This is the turning body of a tool carousel, carrying ten arms with a 3 kg tool each, among chips and coolant; low mass matters, since a 40 W motor starts and stops it. From the carousel's axis and the front face of the front bearing, two 68 x 15 mm bearings start at 0 and 74 mm. Each of ten arm mounts, every 36°, stands at +12 mm and takes two M6 screws 124 mm and two 6 mm dowels 104 mm out, all 20 mm either side of its spoke; a 100 mm bore collar also stands at +12 and rises to 85. An index disc bolts on at +93 by five M6 screws on an 84 mm circle, a 58 mm lock nut and the fixed shaft's end reach 12 mm forward, and 300 are made a year. The disc's spigot enters the bore behind the rear bearing, and a 6 mm dowel on the screws' circle, midway between two of them, fixes its angle. Three M6 screws from the front, on a 114 mm circle, hold the collar. An M8 screw, the home sensor's target, screws in at +12, 130 mm out and midway between two arms. Disc and arms are screwed on and set first; then their dowel holes are reamed through both pieces.

Low mass points to aluminium. In A356 the body weighs about 4 kg, against 11 kg in iron. At 300 a year it is sand cast and then turned and drilled, which needs only a pattern and a core box.

The shape is a hub on a deck. The hub is 100 mm outside, to centre the collar, and its bore takes both bearings. A 62 mm lip stops the front one and lets the lock nut pass. Between the seats the cored bore opens to 72 mm, so that stretch needs no machining. The disc's screws, on 84 mm, run down the middle of the 16 mm wall.

The deck is 12 mm thick and 300 mm across. Arm screws go in from the front, so an arm can be removed without disturbing the bearings. A 13 mm thick rim stands 33 mm forward of the datum, past the shaft's end, and takes a flat cover that keeps chips off the screws and nut.

The model, in build123d:

```python
"""Magazine base. z runs to the rear along the carousel's axis; the front face of the front bearing is at z = 38."""

from math import cos, radians, sin
from build123d import *

POCKETS = 10
PITCH = 360 / POCKETS
PIVOT_R = 130
PIVOT_Z = 96
STOCK = 3
TAP_DRILL = {5: (4.2, 0.8), 6: (5, 1), 8: (6.8, 1.25), 10: (8.5, 1.5)}  # core hole and pitch
STATIONS = [Rot(0, 0, 180 + k * PITCH) * Pos(0, PIVOT_R, PIVOT_Z) for k in range(POCKETS)]  # x along the pivot, y outward
MAIN = (40, 49, 68, 15)
SLIP = 0.01


def ring_of(radius, count, start=0, centre=(0, 0)):
    return [(centre[0] + radius * cos(a := radians(start + 360 * k / count)), centre[1] + radius * sin(a)) for k in range(count)]


BASE_R, RIM_IN, RIM_Z, DECK_IN, DECK, BOSS_Z, BOSS_R = 150, 137, 4.7, 38, 50, 34, 66
HUB_D, HUB_TOP, LIP_D, RELIEF_D, SPOT_D, SPOT_Z = 100, 131, 62, 72, 12, DECK_IN + 1.5
MAIN_BEARINGS = (38, 112)
MAIN_SEAT_R = MAIN[2] / 2 - 0.012
DISC_TAP = 15
RIM_TAP = 13
DISC_CIRCLE = ring_of(42, 10)
DISC_HOLES, DISC_DOWEL, COLLAR_HOLES = DISC_CIRCLE[::2], DISC_CIRCLE[1:2], ring_of(57, 3, 90)
PRESS_HOLE = 5.98
RIM_R = (BASE_R + RIM_IN) / 2
RIM_HOLES, HOME = ring_of(RIM_R, 5), ring_of(PIVOT_R, POCKETS)[4]
FOOT_HOLES, FOOT_DOWELS = ([(-20, y), (20, y)] for y in (-6, -26))
CLEVIS_HOLES, CLEVIS_DOWELS = ([tuple((s * Pos(*p)).position)[:2] for s in STATIONS for p in spots] for spots in (FOOT_HOLES, FOOT_DOWELS))
BELOW = (Align.CENTER, Align.CENTER, Align.MAX)


def chamfered(outline):
    """The corners of a turned outline, with its chamfers cut."""
    corners = []
    for before, (r, z, *size), after in zip([outline[-1], *outline], outline, [*outline[1:], outline[0]]):
        corners += [tuple(Vector(r, z) + (Vector(*n[:2]) - Vector(r, z)).normalized() * size[0])[:2] for n in (before, after)] if size else [(r, z)]
    return corners


def turned(outline):
    with BuildPart() as body:
        with BuildSketch(Plane.XZ):
            Polygon(*chamfered(outline))
        revolve(axis=Axis.Z)
    return body.part


def drill(place, spots, d, depth):
    """Holes in the piece being built, down the z of place."""
    with Locations(*[place * Pos(*spot) for spot in spots]):
        Cylinder(d / 2, depth, align=BELOW, mode=Mode.SUBTRACT)


def tap(place, spots, d, depth):
    """Blind threads, over their core holes."""
    core, pitch = TAP_DRILL[d]
    drill(place, spots, d, depth)
    drill(place, spots, core, depth + 3 * pitch)


BASE_CORE = [(MAIN[2] / 2 - STOCK, HUB_TOP + STOCK), (MAIN[2] / 2 - STOCK, MAIN_BEARINGS[1] - STOCK), (RELIEF_D / 2, MAIN_BEARINGS[1] - 8),
             (RELIEF_D / 2, MAIN_BEARINGS[0] + MAIN[3] + 11), (LIP_D / 2 - STOCK, MAIN_BEARINGS[0] + MAIN[3] + STOCK),
             (LIP_D / 2 - STOCK, BOSS_Z - STOCK)]


def base_casting():
    outline = [(BOSS_R, BOSS_Z - STOCK), (BOSS_R + 7, DECK_IN), (RIM_IN - 1, DECK_IN), (RIM_IN, RIM_Z - STOCK), (BASE_R + STOCK, RIM_Z - STOCK),
               (BASE_R + STOCK + 1.2, DECK + STOCK), (HUB_D / 2 + STOCK + 1.5, DECK + STOCK), (HUB_D / 2 + STOCK, HUB_TOP + STOCK), *BASE_CORE]
    with BuildPart() as casting:
        with BuildSketch(Plane.XZ) as section:
            Polygon(*outline)
            fillet([v for v in section.vertices() if v.Y == DECK_IN or (v.Y == DECK + STOCK and v.X < BOSS_R)], 6)
        revolve(axis=Axis.Z)
    return casting.part


BASE = [(LIP_D / 2, BOSS_Z), (BOSS_R + 10, BOSS_Z), (BOSS_R + 10, RIM_Z), (BASE_R, RIM_Z, 1), (BASE_R, DECK, 4), (HUB_D / 2 - 3 * SLIP, DECK),
        (HUB_D / 2 - 3 * SLIP, HUB_TOP, 1), (MAIN_SEAT_R, HUB_TOP, 1), (MAIN_SEAT_R, MAIN_BEARINGS[0]), (LIP_D / 2, MAIN_BEARINGS[0])]

with BuildPart() as base:
    add(base_casting())
    add(turned(BASE), mode=Mode.INTERSECT)
    drill(Pos(0, 0, DECK), CLEVIS_HOLES, 6.6, 13)
    drill(Pos(0, 0, SPOT_Z), CLEVIS_HOLES, SPOT_D, 3)
    drill(Pos(0, 0, DECK), CLEVIS_DOWELS, PRESS_HOLE, 13)
    drill(Pos(0, 0, HUB_TOP), DISC_DOWEL, PRESS_HOLE, DISC_TAP)
    drill(Pos(0, 0, DECK), COLLAR_HOLES, 6.6, 20)
    drill(Pos(0, 0, DECK), [HOME], 8, 18)
    tap(Pos(0, 0, HUB_TOP), DISC_HOLES, 6, DISC_TAP)
    tap(Pos(0, 0, RIM_Z) * Rot(180, 0, 0), RIM_HOLES, 5, RIM_TAP)

result = base.part
```
